A scanner's carriage is hauled by an endless toothed belt, MXL with 2.032 mm pitch, 3.2 mm wide and 0.63 mm thick behind its teeth, and this piece ties the two together at 9 N in running and 17 N at a stall. The belt's back lies against a flat nylon arm, 16 mm long along the belt; halfway along it, holes for 2.9 mm tapping screws are 4.7 mm above and below the belt's centre line. The other run of the belt passes 13 mm from the arm's face, and pulleys limit the length to 20 mm. It must not slip, since each picture line is counted from motor steps, and it can be taken off to change the belt; 300 a year.

Slip is the one thing to rule out, so the clamp holds the belt by its teeth as well as by friction. Its face has grooves 1.2 mm wide at the belt's pitch: seven whole ones, and one cut open at each end. At 17 N each held tooth carries about 2.4 N.

Sintered PA12 forms these small grooves without a special cutter and suits the load. The plate is 16 × 17 mm and 3.3 mm thick, which leaves room for screw heads inside the belt's loop.

A channel 3.8 mm wide and only 0.33 mm deep takes the 0.63 mm belt. So the plate stays 0.3 mm off the arm, and the screws squeeze the belt instead of closing on the arm. The 3.2 mm screw holes lie close beside the channel, with 1.2 mm between, to keep the plate from bowing.

CAD program (OpenSCAD, mm):

```openscad
// Belt clamp. Its ribs stand between the belt's teeth. Its face, z = 0, stays off the belt arm, so that the screws squeeze the belt.

$fn = 96;

BELT_ARM_Y = [-38, -22];
CLAMP_SCREW_DZ = 4.7;
CLAMP_H = 17;
CLAMP_T = 3.3;
CLAMP_GAP = 0.3;
CLAMP_GROOVES = 9;
BELT_PITCH = 2.032;
BELT_W = 3.2;
BELT_BACK = 0.63;
PULLEY_GROOVE_W = 1.2;
PULLEY_GROOVE_DEPTH = 0.7;

length = BELT_ARM_Y[1] - BELT_ARM_Y[0];
corner_r = 2;
eps = 0.01;

// A channel along the face z = 0, centred in x and y
module channel(w, depth) {
    translate([-w / 2, -(BELT_W + 0.6) / 2, -eps])
        cube([w, BELT_W + 0.6, depth + eps]);
}

difference() {
    linear_extrude(CLAMP_T)
        difference() {
            offset(r = corner_r)
                square([length - 2 * corner_r, CLAMP_H - 2 * corner_r], center = true);
            for (y = [-CLAMP_SCREW_DZ, CLAMP_SCREW_DZ])
                translate([0, y])
                    circle(1.6);
        }
    channel(length + 2 * eps, BELT_BACK - CLAMP_GAP);
    for (i = [0 : CLAMP_GROOVES - 1])
        translate([(i - (CLAMP_GROOVES - 1) / 2) * BELT_PITCH, 0, 0])
            channel(PULLEY_GROOVE_W, BELT_BACK - CLAMP_GAP + PULLEY_GROOVE_DEPTH);
}
```
